- Sets 24 arc magnets in their places on a motor's rotor while they are glued, and keeps them there.
- Datum: front end of the magnets, z = 0; angle 0 is the hub's keyway, midway between two of six poles.
- Magnets: inside radius 37 mm, outside 41.4, 47° wide, 32.3 mm long; four rings of six, 32.5 mm apart.
- From ring to ring they stand -3.75, -1.25, +1.25 and +3.75° off the pole's middle, within 0.25°.
- Steel hub, 74 mm diameter, with a 2 mm pin hole at z = 48.75, angle 0.
- End plates at z = -3 and 133.
- A band is wound over the magnets at radius 41.4 mm.
- Peak torque 69 N m, or 74 N a magnet; 3,000 rpm.
- The part must not lead flux from pole to pole.
- 400 a year.

Twenty-four magnets at four different angles would need a costly jig for each rotor. A thin sleeve with windows does the same and stays in the rotor.

It is 1 mm 304 sheet, which is non-magnetic, so its ribs don't short neighbouring poles. The windows are laser-cut while the strip is flat. The strip is then rolled to fit the hub and welded along the middle of a rib.

Each pole has one window with four steps, 2.5° apart, so the steps themselves turn the rings. A window has 0.15 mm of play on each side of a magnet, which is 0.23°. The ribs are about 8 mm wide. If a magnet's glue let go, 74 N on a 32 mm edge would be only 2.3 MPa, and the rib, which is glued to the hub too, would pass it on at 0.3 MPa. The cage is no substitute for its own glue: without any, 69 N m at a radius of 37 mm would put 1,860 N on the 2 mm pin, or 590 MPa, and shear it.

Rims 3 mm wide close both ends and fill the length between the end plates. A 2.1 mm hole takes the pin that times the cage to the keyway.

The part in CadQuery (millimetres):

```python
"""Magnet cage. A rolled strip with a stepped window for each pole: every magnet has its place, and the steps give the skew."""

import math
import cadquery as cq

STACK_L = 130
SLOTS, POLES = 36, 6
SLOT_PITCH = 360 / SLOTS
MAGNET_RINGS = 4
MAGNET_ARC = 47
MAGNET_PITCH = STACK_L / MAGNET_RINGS
SKEW = SLOT_PITCH / MAGNET_RINGS  # from one ring of magnets to the next
GLUE = 0.03  # under the magnets and their cage
CAGE_T, CAGE_RIM, CAGE_PLAY = 1, 3, 0.15
CAGE_RIVET_Z, CAGE_RIVET_HOLE = 1.5 * MAGNET_PITCH, 2.1  # over the keyway
HUB_D = 74

CAGE_R = HUB_D / 2 + GLUE


def magnet_turn(ring, pole):
    """From the keyway, which lies between two poles."""
    return 360 / POLES * (pole + 0.5) + SKEW * (ring - (MAGNET_RINGS - 1) / 2)


CAGE_WINDOW_ARC = MAGNET_ARC + 2 * math.degrees(CAGE_PLAY / CAGE_R)

seat = (
    cq.Workplane("XZ")
    .moveTo(CAGE_R - 1, 0)
    .rect(CAGE_T + 2, MAGNET_PITCH, centered=False)
    .revolve(CAGE_WINDOW_ARC, (0, 0, 0), (0, 1, 0))
)
window = cq.Workplane()
for ring in range(MAGNET_RINGS):
    window = window.add(
        seat.rotate((0, 0, 0), (0, 0, 1), magnet_turn(ring, 0) - CAGE_WINDOW_ARC / 2)
        .translate((0, 0, ring * MAGNET_PITCH))
    )
window = window.combine()

cage = (
    cq.Workplane("XY", origin=(0, 0, -CAGE_RIM))
    .circle(CAGE_R + CAGE_T)
    .circle(CAGE_R)
    .extrude(STACK_L + 2 * CAGE_RIM)
    .rotate((0, 0, 0), (0, 0, 1), 180)
)
for pole in range(POLES):
    cage = cage.cut(window.rotate((0, 0, 0), (0, 0, 1), 360 / POLES * pole))

rivet_hole = (
    cq.Workplane("YZ", origin=(CAGE_R, 0, CAGE_RIVET_Z))
    .circle(CAGE_RIVET_HOLE / 2)
    .extrude(2 * CAGE_T, both=True)
)
result = cage.cut(rivet_hole)
```
